On the back of a welding robot's column hangs a sheet-metal box, and this part closes one of its two ends. The box's skin is a 2 mm folded sheet whose outside runs 793 mm back from the column's face and 787 mm high, with both rear corners cut off by 100 mm at 45°; its open edge lies in one plane, 281 mm from the column's centreline. The box carries nothing on this face, but it travels with the column through spatter and dust. We need 120 a year.

Nothing loads this face, so it only has to close the opening and stay flat enough to weld. I make it from 2 mm S235, the same sheet as the skin, so both melt evenly at the seam. At that thickness it weighs about 9.6 kg.

I lay it on the skin's edge instead of setting it inside. The outline is then simply the skin's outside: 793 by 787 mm with two 100 mm chamfers. The seam runs along an outer corner that the welder can reach all round, and small errors in the folded skin do not stop the sheet from going in.

It has no flanges and no holes, so one laser cut finishes it. Without bends it is the same from both faces and fits either end of the box. It is painted after welding.

The part in build123d (millimetres):

```python
"""Rear box side, drawn lying flat: x = 0 is the column's face and -x runs back from it, y is the height from the box's middle, z the thickness."""

import math
from build123d import *

SHEET = 2
COLUMN_X = 240
BOX_BACK = -1033
BOX_LOW = 1983
BOX_TOP = 2770
BOX_CHAMFER = 100


def normal(place):
    return Plane(place).z_dir


def outline(corners):
    """A face through corners (u, v) or (u, v, radius)."""
    points, ends, edges = [Vector(c[0], c[1]) for c in corners], [], []
    for k, corner in enumerate(corners):
        at = points[k]
        back, on = (points[k - 1] - at).normalized(), (points[(k + 1) % len(points)] - at).normalized()
        radius, half = corner[2] if len(corner) > 2 else 0, math.radians(back.get_angle(on)) / 2
        reach = radius / math.tan(half)
        ends.append((at + back * reach, at + (back + on).normalized() * radius * (1 / math.sin(half) - 1) if radius else at, at + on * reach))
    for (start, middle, end), (following, *_) in zip(ends, ends[1:] + ends[:1]):
        if start != end:
            edges.append(Edge.make_three_point_arc(start, middle, end))
        if end != following:
            edges.append(Edge.make_line(end, following))
    return Face(Wire(edges))


def slab(corners, start, end, place=Location(), mode=Mode.ADD):
    extrude(place * Pos(0, 0, start) * outline(corners), amount=abs(end - start), dir=normal(place) * (end - start), mode=mode)


def rear_box_outline(less=0):
    back, high, c = BOX_BACK + COLUMN_X + less, (BOX_TOP - BOX_LOW) / 2 - less, BOX_CHAMFER
    return [(0, high), (back + c, high), (back, high - c), (back, c - high), (back + c, -high), (0, -high)]


with BuildPart() as side:
    slab(rear_box_outline(), 0, SHEET)

result = side.part
```
